Each of the four legs of a gantry robot needs a foot that spreads its load and ties it to a concrete floor. The leg is a 220 mm square steel tube with an 8 mm wall, centred on the foot. Six M20 floor anchors stand around it: from the leg's centre, at 185 mm either way along the robot's travel, and at 0 and 105 mm either way across it. In the worst case, a run into the end buffers, the leg brings 48 kN along the travel and a moment of 85 kN m. The hall is dusty and washed down at times, and water must not stay in the leg. 48 feet are needed a year.

The moment decides the thickness. Over anchor rows 370 mm apart, 85 kN m pulls one row with 230 kN. That row stands 75 mm outside the leg's face, so the plate bends with 17.2 kN m. Across a width of 300 mm, 40 mm of steel sees 215 MPa, just under the 225 MPa yield of S235 at this thickness. At 30 mm it would see over 380 MPa and bend.

The outline is 460 x 300 mm, which leaves 45 mm from each anchor's centre to the nearest edge. Anchor holes are 22 mm, the usual clearance for M20. That leaves only 1 mm around each anchor, too little for placing errors in concrete, so the anchors must be set through the foot itself or a template drilled like it. A seventh hole of the same size in the middle drains the leg. It opens onto the floor, which alone would close it, and water would stay in the leg. So a milled groove in the underside, 12 mm wide and 8 mm deep, leads from this hole across the travel to the plate's edge, 150 mm from the centre; no grout may fill it. The groove runs midway between the anchor rows, where the plate hardly bends.

The plate is flame cut, with corners rounded to 15 mm, then drilled and grooved. S235 welds easily to the leg, and 48 plates a year justify no special tooling.

CAD program (OpenSCAD, mm):

```openscad
// Base plate.

$fn = 96;

base = [460, 300, 40];
anchor_hole = 22;  // for M20 floor anchors
anchor_pitch = [370, 105];
drain = [12, 8];  // width and depth of the groove under the plate
corner = 15;
eps = 0.01;

anchors = [for (s = [-1, 1], k = [-1, 0, 1]) [s * anchor_pitch[0] / 2, k * anchor_pitch[1]]];

// A flat piece on z = 0: a [length, width] with rounded corners and holes of diameter d at the places.
module plate(outline, t, d, places, corner) {
    linear_extrude(height = t)
        difference() {
            offset(r = corner)
                square([outline[0] - 2 * corner, outline[1] - 2 * corner], center = true);
            for (p = places)
                translate(p)
                    circle(d = d);
        }
}

difference() {
    plate([base[0], base[1]], base[2], anchor_hole, concat(anchors, [[0, 0]]), corner);  // the middle hole drains the leg

    // and this groove leads the water to the edge
    translate([-drain[0] / 2, 0, -eps])
        cube([drain[0], base[1] / 2 + eps, drain[1] + eps]);
}
```
